The thumb works a plant mister by pressing this piece on top of an upright rod. Take the rod's shoulder as zero, up positive. The rod is 6 mm across. Above the shoulder a tenon stands 4.5 mm high, 5.0 mm across at its foot and 4.9 mm at its end; it is PC-ABS with a bare surface. The thumb pushes with up to 40 N, as much as 15° off axis, dozens of times a day and often wet. The spring under the rod lifts it again. At full press the nearest fixed piece below is 8.7 mm under the shoulder, near the axis. It is the most visible piece of an ornament with a dark metal look. Plan for 200,000 a year.

40 N on a bare 6 mm rod would hurt, so I spread it over a disc 23.3 mm across. A dish in its top, 12.5 mm across and 1.2 mm deep, centres a wet thumb over the rod. At 40 N that is about 0.3 MPa on the skin.

The piece is moulded in ABS, which takes plating well and can be cemented to the tenon. A 7 mm hub hangs 4.5 mm below the disc. Its socket is 5.1 mm across and 4.7 mm deep, so the hub's foot lands on the rod's shoulder before the tenon bottoms. The thumb's load goes through that shoulder and not through the cement. About 1.8 mm remains between socket and dish.

The mould is open-and-shut, parted and gated at the rim's lower edge, where the mark is hidden. The socket is left unplated.

The model, in CadQuery:

```python
"""Button."""

from math import atan, cos, hypot, radians, sin, tan
import cadquery as cq

DRAFT_ANGLE = 0.6
DRAFT = tan(radians(DRAFT_ANGLE))
PLAY = 0.1  # on diameter, in cemented seats
EDGE = 0.4  # lead-ins and broken edges
TENON_D = 5
TENON_L = 4.5
BUTTON_D, BUTTON_TOP_D, BUTTON_T, BUTTON_RIM, BUTTON_ROUND, HUB_D, HUB_L = 23.3, 14.5, 3.2, 1, 0.8, 7, 4.5
DISH_D, DISH = 12.5, 1.2


def wall(d, start, end, way=-1):
    """The two ends of a drafted round wall, d across at start, that narrows (-1) or widens (1) toward end."""
    return [(d / 2, start), (d / 2 + way * DRAFT * abs(end - start), end)]


rim, top = BUTTON_D / 2, HUB_L + BUTTON_T

# The dish is a shallow spherical cap, level at the axis
dish_r = ((DISH_D / 2) ** 2 + DISH**2) / (2 * DISH)
dish_a = atan(DISH / (DISH_D / 2))
dish_mid = (dish_r * sin(dish_a), top - DISH + dish_r * (1 - cos(dish_a)))

# The flank is slightly hollow
x0, z0 = BUTTON_TOP_D / 2, top
x1, z1 = rim - EDGE / 2, HUB_L + BUTTON_RIM
sag = EDGE / 4 / hypot(x1 - x0, z1 - z0)
flank_mid = ((x0 + x1) / 2 + sag * (z1 - z0), (z0 + z1) / 2 - sag * (x1 - x0))

profile = (
    cq.Workplane("XY")
    .moveTo(0, top - DISH)
    .threePointArc(dish_mid, (DISH_D / 2, top))
    .lineTo(x0, z0)
    .threePointArc(flank_mid, (x1, z1))
    .lineTo(rim, HUB_L)
    .polyline([*wall(HUB_D, HUB_L, 0), (0, 0)], includeCurrent=True)
    .close()
)
outline = (
    cq.Sketch()
    .face(profile.val())
    .vertices(cq.selectors.BoxSelector((1, HUB_L + EDGE, -1), (rim + 1, top + 1, 1)))
    .fillet(BUTTON_ROUND)
    .reset()
    .vertices(cq.selectors.NearestToPointSelector((HUB_D / 2, HUB_L, 0)))
    .fillet(EDGE)
    .reset()
)
button = cq.Workplane("XZ").placeSketch(outline).revolve(360, (0, 0, 0), (0, 1, 0))

seat = (
    cq.Workplane("XZ")
    .polyline([(0, 0), *wall(TENON_D + PLAY, 0, TENON_L + EDGE / 2), (0, TENON_L + EDGE / 2)])
    .close()
    .revolve(360, (0, 0, 0), (0, 1, 0))
)

result = button.cut(seat)
```
